Each of a cart's four spring and damper units needs a top end that takes the spring's push and hangs from the frame, which makes 80 a year. From the spring's upper seat, the frame's 8 mm shoulder screw lies 26 mm up, between two lugs 17 mm apart. The damper rod has an M8 thread that reaches 10 mm above the seat. The spring is 34 mm outside and pushes with up to 1200 N; its lower seat, 38 mm across, comes as near as 112 mm at full stroke. The upper part of the spring must be shielded from grit thrown by the tyre.

Seat, eye and shield can be one turning in S235, so there is no loose cover to rattle. A skirt 40 mm outside and 36.5 inside hangs 62 mm over the spring. It clears the coils by 1.25 mm a side and ends 50 mm short of the lower seat at full stroke.

Above the 6 mm seat plate a 20 mm neck carries the eye. Two milled flats bring it to 16 mm, to fit between the lugs with 1 mm to spare. The eye is reamed to 8.1 mm for the shoulder screw, and bears only 1200 / (8 × 16) = 9 MPa.

The M8 thread is 12 mm deep from below. Its drill point stops about 4 mm short of the eye. Paint keeps rust off.

CAD program (FreeCAD, mm):

```python
"""Shock cap."""

import math
import FreeCAD as App
import Part
from FreeCAD import Vector

PITCH = {3: 0.5, 4: 0.7, 5: 0.8, 6: 1, 8: 1.25, 10: 1.5, 12: 1.75, 16: 2}
TAP_DRILL = {3: 2.5, 4: 3.3, 5: 4.2, 6: 5, 8: 6.8, 10: 8.5, 12: 10.2, 16: 14}
EYE_BORE = 8.1
SHOCK_L = 200
SPRING_SEAT = 22
SPRING_L = 152
EYE_W = 16
SHROUD_D, SHROUD_BORE, SHROUD_L, CAP_T, CAP_THREAD = 40, 36.5, 62, 6, 12
X, Y, Z = Vector(1, 0, 0), Vector(0, 1, 0), Vector(0, 0, 1)


def stepped(start, *steps, lead=0.5, bore=False):
    """A turned outline as (diameter, z), from (diameter, end) steps, with a lead-in at each outer corner."""
    corners, z = [], start
    for d, end in steps:
        corners += [(d, z), (d, end)]
        z = end
    way, points = -1 if bore else 1, []
    for i, (d, z) in enumerate(corners):
        beside = i + 1 if i % 2 else i - 1
        drop = (d - corners[beside][0]) * way if 0 <= beside < len(corners) else math.inf
        size = min(lead, drop / 4)
        corner = [(d - 2 * size * way, z), (d, z + size)] if i % 2 == 0 else [(d, z - size), (d - 2 * size * way, z)]
        if 0 < drop < 2:  # a small step is a ramp
            corner = [(d, z + 1 if i % 2 == 0 else z - 1)]
        points += corner if drop > 0 and lead else [(d, z)]
    return points


def half_section(outside, inside):
    """Half of a turned piece's section, to be revolved about z."""
    points = [Vector(d / 2, 0, z) for d, z in outside + inside[::-1]]
    return Part.Face(Part.makePolygon(points + points[:1]))


def drilled(d, depth, thread=None, thread_depth=0):
    """What a drill, and a tap after it, take out below z = 0."""
    mouth = [(thread, 0), (thread, -thread_depth), (d, -thread_depth)] if thread else [(d, 0)]
    section = half_section([(0, -depth - 0.3 * d), (d, -depth), *mouth[::-1]], [(0, 0)])
    return section.revolve(Vector(0, 0, 0), Z, 360)


def tapped(d, depth):
    return drilled(TAP_DRILL[d], depth + 3 * PITCH[d], d, depth)


CAP_EYE = SHOCK_L - SPRING_SEAT - SPRING_L  # from the spring's seat
CAP_TOP, CAP_FLATS = CAP_EYE + 10, CAP_EYE - 15
SHOCK_CAP = stepped(-SHROUD_L, (SHROUD_D, CAP_T), (20, CAP_TOP)), [(SHROUD_BORE, -SHROUD_L), (SHROUD_BORE, 0), (0, 0), (0, CAP_TOP)]

cap = half_section(*SHOCK_CAP).revolve(Vector(0, 0, 0), Z, 360)
cap = cap.cut(tapped(8, CAP_THREAD).rotated(Vector(0, 0, 0), X, 180))
for s in (1, -1):
    cap = cap.cut(Part.makeBox(30, 10, 30, Vector(-15, s * (EYE_W / 2 + 5) - 5, CAP_FLATS)))
cap = cap.cut(Part.makeCylinder(EYE_BORE / 2, SHROUD_D, Vector(0, -SHROUD_D / 2, CAP_EYE), Y))

result = cap.removeSplitter()
Part.show(result)
```
